- One of four upright rails on the inner walls of a −86 °C sample chamber. Clips hook into it and carry three shelves.
- Datum: the rail's middle on the flat wall. M5 threads lie 575.75 mm above and below it, each under a round spacer 10 mm high.
- Each clip is of 1.2 mm metal. Its tongue is 23.6 mm wide, and the bend behind it takes 2.4 mm of height. The 8 mm hook enters level, then turns up behind the rail.
- The clip's foot stands 23.5 mm lower, and its 30 mm wide shoulders bear on the rail's face.
- Shelves can be reset in 23.5 mm steps over at least 1,000 mm.
- Shelf edges stand 14 mm from the wall.
- Load: 50 kg a shelf on four clips, so about 123 N a clip and 368 N a rail.
- Cleaned with water and 70% ethanol.
- 6,000 a year.

The clips need a slotted face that stands clear of the wall, so the rail is a channel folded from 1.2 mm stainless 304, which takes ethanol and stays tough at −86 °C. A turret press punches the 48 equal slots with one tool, which suits 6,000 rails a year.

The legs stand on the wall and hold the slotted face 10 mm off it, so the hook has room to swing in. With the sheet the rail is 11.2 mm deep, 2.8 mm short of the shelf edges.

Slots of 24 × 2.5 mm leave 0.2 mm at each side of the tongue and 0.1 mm over its bend. At a pitch of 23.5 mm they span 47 × 23.5 = 1,104.5 mm. The rail is 36 mm wide because its bends take 2.4 mm at each edge; the 31.2 mm left flat carries the clip's 30 mm shoulders.

The 5.5 mm screw holes lie one pitch beyond the end slots.

The model, in CadQuery:

```python
"""Rail, drawn lying down: y runs up the wall, z out from it, and the origin is the rail's middle on the wall."""

import cadquery as cq

THIN = 1.2  # shelves, rails and clips
SLOT_PITCH, SLOTS, SLOT = 23.5, 48, (24, 2.5)
RAIL_W = 36
RAIL_L = 1200
RAIL_GAP = 10
RAIL_SCREW = SLOT_PITCH * (SLOTS + 1) / 2

top = RAIL_GAP + THIN
inside = (
    cq.Workplane("XY")
    .box(RAIL_W - 2 * THIN, RAIL_L, RAIL_GAP, centered=(True, True, False))
    .edges("|Y and >Z")
    .fillet(THIN)
)
rail = (
    cq.Workplane("XY")
    .box(RAIL_W, RAIL_L, top, centered=(True, True, False))
    .edges("|Y and >Z")
    .fillet(2 * THIN)
    .cut(inside)
)
rail = (
    rail.faces(">Z")
    .workplane(origin=(0, 0, top))
    .rarray(1, SLOT_PITCH, 1, SLOTS)
    .rect(*SLOT)
    .cutThruAll()
)
rail = (
    rail.faces(">Z")
    .workplane(origin=(0, 0, top))
    .rarray(1, 2 * RAIL_SCREW, 1, 2)
    .hole(2 * 2.75)
)

result = rail
```
